In the wheel brake of a trailer jack, this part backs a rubber ring, 102 mm outside and 86 inside, and presses it against the wheel. It slides 1.2 mm along the fixed 18 mm axle sleeve, pushed by two 5 mm pins on opposite sides at 12 mm from the axle's centre, with 2.3 kN together. The wheel drags on the ring with up to 65 N m, which a fixed steel tab, 9 mm wide and lying 44 to 47 mm from the centre, has to take; there are 7.5 mm between the ring's back and the fork's leg, the wheel's recess is 104.5 mm wide, spray gets in, and 10,000 are needed a year.

The push arrives near the centre and leaves at the rim, so the disc wants to dish. Across the line of the pins, half the ring's load bends it with 1150 N × 30 mm = 34 N m. A 5 mm disc sees about 100 MPa. At 3 mm it would be 275 MPa and flex 4.6 times as far, which would eat into a stroke of only 1.2 mm.

I blank it from 5 mm S355 and zinc plate it. It is flat on both sides: the rubber is bonded to one, and the pins bear straight on the other. It is 102 mm across, like the ring.

The bore is 18.4 mm, free enough to slide on the sleeve. A notch 9.6 mm wide, open at the rim and starting 42.8 mm from the centre, fits over the tab. The tab takes the drag there as 1.4 kN, so the push pins don't have to.

The part in CadQuery (millimetres):

```python
"""Brake shoe."""

import cadquery as cq

CAM_T = 3
TAIL_L = 47
TAIL_W = 9
SHOE_D, SHOE_T, SLEEVE_HOLE, SLOT_PLAY = 102, 5, 18.4, 0.6

slot = (
    cq.Workplane("XY", origin=(0, TAIL_L - CAM_T - 2 * SLOT_PLAY, 0))
    .box(TAIL_W + SLOT_PLAY, SHOE_D / 4, SHOE_T, centered=(True, False, False))
    .edges("|Z")
    .fillet(1)
)

shoe = (
    cq.Workplane("XY")
    .circle(SHOE_D / 2)
    .circle(SLEEVE_HOLE / 2)
    .extrude(SHOE_T)
    .cut(slot)
)

result = shoe
```
